- Upright at each front corner of an enclosed laboratory robot. It carries a beam and guides a sliding door.
- Datum: centre of its foot; y back, z up, mm.
- Foot: 12.7 deck, two M8 screws from below at x ±13.
- Top, z 723.4: the beam covers the front 27 mm; M8 at x ±13, y −14.
- Front face, y −25.4: door rail 15 wide and 670 long, middle at z 363.4, M4 every 60. Its carriages, 34 wide, run 4.3 off the face up to z 699. Door buffers, M6, at z 17.7 and 709.1.
- Back face, y 25.4: a tie bar with M6 threads at x ±16.5, z 670.4.
- Side face toward the machine's middle, 25.4 from centre: light curtain, M4 at z 28 and 442.
- Load: the beam pulls up with 580 N.
- Wiped with ethanol.
- 600 a year, half left and half right.

Five faces of this post take screws, and two of them are its ends. That decides for solid bar: a tube has no metal in its ends for the M8 threads. The post is 6061-T6, 50.8 mm square, sawn to 723.4 mm, drilled, tapped and powder coated. Where the tie's two screws pass through, the 580 N pull gives 580 / (50.8 x 37.6) = 0.3 MPa. It acts at the beam's screws, 14 mm in front of the middle, so bending adds up to 580 x 14 / (37.6 x 50.8² / 6) = 0.5 MPa. The sum is only 0.8 MPa, and 6061-T6 yields at some 240 MPa.

The tie's screws pass through the post from the front, beside the door rail. Their heads are countersunk, since a door carriage passes over them 4.3 mm off the face and a 6 mm high socket head would stop it. At 16.5 mm from the middle, the countersinks also stay 2.3 mm clear of the rail's edge.

The light curtain needs threads on one side face only, but both side faces have them. All other holes are symmetrical, so one part serves left and right, and the shop makes 600 of one kind.

The model, in CadQuery:

```python
"""Front post."""

import cadquery as cq

PITCH = {3: 0.5, 4: 0.7, 5: 0.8, 6: 1, 8: 1.25}
CLEARANCE = {3: 3.4, 4: 4.5, 5: 5.5, 6: 6.6, 8: 9}
SUNK_HEADS = {3: 6.72, 4: 8.96, 5: 11.2, 6: 13.44, 8: 17.92}

PLATE = 12.7
BAR = 50.8
RAIL_WALL = 7.938
RAIL_HEIGHT, RAIL_PITCH, RAIL_SINK = 15, 60, 5.3
CARRIAGE_L = 61.4
BUFFER_D, BUFFER_H = 20, 20
BUFFER_REACH = (CARRIAGE_L + BUFFER_D) / 2  # from a carriage's middle to the buffer that stops it
BASE_Z = 25
BASE_H = 88.9
DECK_LOW = BASE_Z + BASE_H
DECK_Z = DECK_LOW + PLATE
BEAM_Z = 850
POST_H = BEAM_Z - DECK_Z
TIE_Z = 797
CURTAIN_Z = 235
CURTAIN_T = 3.04
DOOR_TRAVEL = 520
DOOR_CARRIAGE_Z = (185, 275)
DOOR_STOP_Z = (DOOR_CARRIAGE_Z[0] - BUFFER_REACH, DOOR_CARRIAGE_Z[1] + DOOR_TRAVEL + BUFFER_REACH)
DOOR_RAIL_L = 670
DOOR_RAIL_Z = sum(DOOR_STOP_Z) / 2 - DECK_Z
DOOR_RAIL_SCREWS = int((DOOR_RAIL_L - 12) // RAIL_PITCH) + 1


def tap_depth(d, length, grip):
    """Depth of a tapped hole, for a screw whose head sits at grip above the face."""
    return length + 3.5 * PITCH[d] - grip


front = cq.Workplane("XZ", origin=(0, -BAR / 2, 0))

post = cq.Workplane("XY").box(BAR, BAR, POST_H, centered=(True, True, False))

# Front tie bolts
post = (
    post.copyWorkplane(front)
    .pushPoints([(-16.5, TIE_Z - DECK_Z), (16.5, TIE_Z - DECK_Z)])
    .cskHole(CLEARANCE[6], SUNK_HEADS[6], 90)
)

# Post bolts, from below
post = (
    post.copyWorkplane(cq.Workplane("YX"))
    .pushPoints([(0, -13), (0, 13)])
    .hole(8, tap_depth(8, 30, PLATE))
)

# Front beam bolts, from above
post = (
    post.copyWorkplane(cq.Workplane("XY", origin=(0, 0, POST_H)))
    .pushPoints([(-13, -14), (13, -14)])
    .hole(8, tap_depth(8, 20, RAIL_WALL))
)

# Curtain screws, right and left
post = (
    post.copyWorkplane(cq.Workplane("YZ", origin=(BAR / 2, 0, CURTAIN_Z)))
    .pushPoints([(0, -207), (0, 207)])
    .hole(4, tap_depth(4, 12, CURTAIN_T))
    .copyWorkplane(cq.Workplane("ZY", origin=(-BAR / 2, 0, CURTAIN_Z)))
    .pushPoints([(-207, 0), (207, 0)])
    .hole(4, tap_depth(4, 12, CURTAIN_T))
)

# Door rail screws
post = (
    post.copyWorkplane(front)
    .center(0, DOOR_RAIL_Z)
    .rarray(1, RAIL_PITCH, 1, DOOR_RAIL_SCREWS)
    .hole(4, tap_depth(4, 16, RAIL_HEIGHT - RAIL_SINK))
)

# Door buffer screws
post = (
    post.copyWorkplane(front)
    .pushPoints([(0, z - DECK_Z) for z in DOOR_STOP_Z])
    .hole(6, tap_depth(6, 30, BUFFER_H))
)

result = post
```
